The battery of our desk robot is strapped to the front of its trunk and needs a cover, which is also what a class sees first. We want a simple emblem that cannot rub off.

Dimensions are from the trunk plate's front face, its middle, and the hip axes' height.
- Battery with straps: 88 mm wide, heights 26 to 83, standing 19 mm out, with rounded ends.
- Three posts, 20 mm long with M2 threads, at (±35.5, 83) and (0, 21.5).
- The trunk plate is 114 mm wide at chest height and ends at 90.5.
- Shoulder parts turn from 61 mm either side of the middle.

The cover comes off with a screwdriver to reach the battery. It sees only hands and the odd fall on a desk. The sides should close the gap without rattling on the plate. 300 a year.

The cover has to stand 20 mm off the plate, close its own sides and come off with three screws. A single 1.2 mm sheet of 5052-H32, laser-cut and bent, does that without a tool of its own.

The face rests on the posts, which leaves 1 mm in front of the straps. Each side has two bends of 45°: a facet, then a flange square to the trunk plate. This takes the cover to 116 mm wide, 3 mm inside the shoulder parts on each side. The flanges stop 0.4 mm short of the plate, so only the posts carry the cover and the edges do not rattle.

The emblem is a heartbeat line cut right through, a slot 1.2 mm wide, as wide as the sheet is thick. It comes from the same laser pass as the outline and cannot rub off. The lower edge runs to a point that covers the bottom post, and the top edge has a shallow V.

The lower edge climbs only to 26 at the bends, and the flanges start at 26 too (`SHIELD_CORNER` and `SHIELD_SKIRT`), as low as the battery with its straps. An edge that climbs to 31.5, with flanges from 35.5, would leave the battery's two lower corners bare, by about 4 mm seen from the front and 9 mm from the side.

The part in build123d (millimetres):

```python
"""Chest shield. Zero is in the middle at the hip axes' height, 21.2 behind the trunk plate's front face; z points up, and the shield looks toward -y."""

import math
from build123d import *

T = 1.2
BEND_R = 1.2
SETBACK = T + BEND_R
M2_CLEAR = 2.2
CORNER_R = 1
CASE_TOP, CASE_BACK = 19, -21
CASE_H = CASE_TOP - CASE_BACK
PLATE_Y = CASE_H / 2
SHIELD_DEPTH = 20
SHIELD_HALF, SHIELD_SIDE, SHIELD_TOP, SHIELD_GAP = 47.5, 58, 91.5, 0.4
SHIELD_POINT, SHIELD_CORNER, SHIELD_SKIRT = 14, 26, 26  # corner and skirt reach as low as the battery with its straps
NECKLINE_HALF, NECKLINE_Z = 24.5, 83
SHIELD_SCREWS = [(-35.5, 83), (35.5, 83), (0, 21.5)]
HEARTBEAT = [(-29, 61.5), (-9.5, 61.5), (-5, 69.5), (5, 53.5), (9.5, 61.5), (33.5, 61.5)]
HEARTBEAT_W = T  # the slot is as wide as the sheet is thick


def fold(flat, start, end, angle=90):
    """Bends the sheet that lies on a plane along its edge from start to end, with the metal on the left, up for a positive angle.
    Gives the flange's plane: zero in the middle of the edge where the bend ends, y out along the flange."""
    a, b = flat.from_local_coords(start), flat.from_local_coords(end)
    middle, along, up = (a + b) / 2, (a - b).normalized(), flat.z_dir
    pivot = Axis(middle + up * (SETBACK if angle > 0 else -BEND_R), along if angle > 0 else -along)
    edge = Face(Wire.make_polygon([a, b, b + up * T, a + up * T]))
    add(Solid.revolve(edge, abs(angle), pivot))
    centre = pivot.position + (middle - pivot.position).rotate(pivot.located(Pos(-pivot.position)), abs(angle))
    return Plane(centre, x_dir=along, z_dir=up.rotate(Axis((0, 0, 0), along), angle))


def outline(*points):
    """A face from its corners, whichever way round they run."""
    twice_area = sum(a[0] * b[1] - a[1] * b[0] for a, b in zip(points, points[1:] + points[:1]))
    return Face(Wire.make_polygon(points if twice_area > 0 else points[::-1]))


def holes(places, d=M2_CLEAR):
    with Locations(*places):
        Circle(d / 2, mode=Mode.SUBTRACT)


def flange(plane, width, height):
    """A plain flange with its two free corners rounded."""
    with BuildSketch(plane) as tab:
        Rectangle(width, height, align=(Align.CENTER, Align.MIN))
        fillet(tab.vertices().group_by(Axis.Y)[-1], CORNER_R)
    extrude(tab.sketch, amount=T)


def facets(face, half, depth, bottom):
    """A cover's two sides: a facet at 45 degrees, then a flange square to the trunk plate. bottom: the lower edge at the face and at the flange."""
    eighth = SETBACK * math.tan(math.radians(22.5))
    slant = (SHIELD_SIDE - half) * math.sqrt(2) - 2 * eighth
    reach = depth + T - (SHIELD_SIDE - half) - eighth - SHIELD_GAP
    middle = (SHIELD_TOP + bottom[0]) / 2
    for s in (-1, 1):
        facet = fold(face, *[(s * (half - eighth), z) for z in (bottom[0], SHIELD_TOP)[::s]], 45)
        far = [(s * (middle - z), slant) for z in (bottom[1], SHIELD_TOP)]
        with BuildSketch(facet) as sketch:
            add(outline((s * (middle - SHIELD_TOP), 0), (s * (middle - bottom[0]), 0), *far))
        extrude(sketch.sketch, amount=T)
        flange(fold(facet, *far[::s], 45), SHIELD_TOP - bottom[1], reach)
    return half - eighth


face = Plane((0, -PLATE_Y - SHIELD_DEPTH - 2 * T, 0), x_dir=(-1, 0, 0), z_dir=(0, 1, 0))
with BuildPart() as shield:
    half = facets(face, SHIELD_HALF, SHIELD_DEPTH, (SHIELD_CORNER, SHIELD_SKIRT))
    with BuildSketch(Plane.XZ.offset(PLATE_Y + SHIELD_DEPTH + T)) as front:
        add(outline((0, SHIELD_POINT), (half, SHIELD_CORNER), (half, SHIELD_TOP), (NECKLINE_HALF, SHIELD_TOP), (0, NECKLINE_Z),
                    (-NECKLINE_HALF, SHIELD_TOP), (-half, SHIELD_TOP), (-half, SHIELD_CORNER)))
        fillet(front.vertices().sort_by(Axis.Y)[0], 2)
        holes(SHIELD_SCREWS)
        for a, b in zip(HEARTBEAT, HEARTBEAT[1:]):
            SlotCenterPoint((Vector(a) + Vector(b)) / 2, b, HEARTBEAT_W, mode=Mode.SUBTRACT)
    extrude(amount=T)

result = shield.part
```
